Each of the four link pivots in a robot arm needs a pin, 1,200 a year in all, that stands out from one link and carries the next. Take the outer face of the supporting eye as zero. The eye is 40 mm deep with a 22 mm bore, and has four M4 threads on a 42 mm circle in that face.

Two 6003 bearings of 17 mm bore, with a spacer between them, occupy 51 to 75 mm. A KM2 nut, M15 × 1 and 5 mm high, clamps their inner rings. A cap leaves 1.5 mm beyond the nut. The bearings are already pressed into the moving link and must slide onto the pin. The worst load is 7.3 kN across the middle of the bearing pair, and the pin has to come out again for a bearing change.

The pin is a short cantilever. At the eye's face the lever is 63 − 40 = 23 mm, so 7.3 kN gives 168 N m and about 160 MPa in the 22 mm seat. At the bearing shoulder, 12 mm from the load, the 17 mm journal sees about 180 MPa. I turn it from 42CrMo4 as sold, already strong enough for this, and it needs no further heat treatment.

A 50 mm flange, 5 mm thick, takes the four screws. The seat runs on past the eye to a shoulder at 51 mm, against which the nut draws the inner rings and their spacer. The journal is ground 0.01 mm under 17 mm, so the bearings slide on without force through their balls. The thread ends flush with the nut at 80 mm. Two M4 jacking threads in the flange push the pin back out.

The part in FreeCAD (millimetres):

```python
"""Pivot pin. The eye's outer face is z = 0; the flange lies on +z, and depths into the eye and beyond run toward -z."""

from math import cos, radians, sin

import FreeCAD as App
import Part
from FreeCAD import Vector


def polar(r, angle):
    return r * cos(radians(angle)), r * sin(radians(angle))


def ring(z, circle, count, start=0):
    """Mouths of holes on a bolt circle."""
    return [Vector(*polar(circle / 2, start + 360 * k / count), z) for k in range(count)]


PLAY = 0.04
SLIP = 0.01
EYE_LONG = 40
EYE_GAP = 6
ROD_EYE_LONG = 34
PIN_FLANGE, PIN_FLANGE_THICK, PIN_D, PIN_CIRCLE, PIN_THREAD = 50, 5, 22, 42, 15
PIVOT_BEARING, PIVOT_SPACER, ROD_SHOULDER = (17, 35, 10), 4, 5  # 6003-2RS with C3 clearance; inner and outer spacer are ground as a pair
PIN_SHOULDER = EYE_LONG + EYE_GAP + ROD_SHOULDER
PIN_NUT = PIN_SHOULDER + 2 * PIVOT_BEARING[2] + PIVOT_SPACER
PIN_END = EYE_LONG + EYE_GAP + ROD_EYE_LONG
PIN_JOURNAL = PIVOT_BEARING[0] - SLIP


def turned(profile):
    """A profile of (diameter, z), revolved."""
    points = [Vector(d / 2, 0, z) for d, z in profile]
    face = Part.Face(Part.makePolygon(points + points[:1]))
    return face.revolve(Vector(0, 0, 0), Vector(0, 0, 1), 360)


def drill(points, d, depth):
    """Like holes, from their mouths toward -z."""
    return [Part.makeCylinder(d / 2, depth, p, Vector(0, 0, -1)) for p in points]


PIVOT_PIN = [(0, PIN_FLANGE_THICK), (PIN_FLANGE - 1, PIN_FLANGE_THICK), (PIN_FLANGE, PIN_FLANGE_THICK - 0.5), (PIN_FLANGE, 0), (PIN_D - PLAY, 0), (PIN_D - PLAY, 0.5 - PIN_SHOULDER),
             (PIN_D - 1, -PIN_SHOULDER), (PIN_JOURNAL, -PIN_SHOULDER), (PIN_JOURNAL, 2.5 - PIN_NUT), (PIN_THREAD - 1.5, 2.5 - PIN_NUT), (PIN_THREAD - 1.5, 0.5 - PIN_NUT),
             (PIN_THREAD, 0.5 - PIN_NUT), (PIN_THREAD, 0.8 - PIN_END), (PIN_THREAD - 1.6, -PIN_END), (0, -PIN_END)]

screws = drill(ring(PIN_FLANGE_THICK, PIN_CIRCLE, 4), 4.5, PIN_FLANGE_THICK)
jacking_threads = drill(ring(PIN_FLANGE_THICK, PIN_CIRCLE - 2, 2, 135), 4, PIN_FLANGE_THICK)

result = turned(PIVOT_PIN).cut(screws + jacking_threads)
Part.show(result)
```
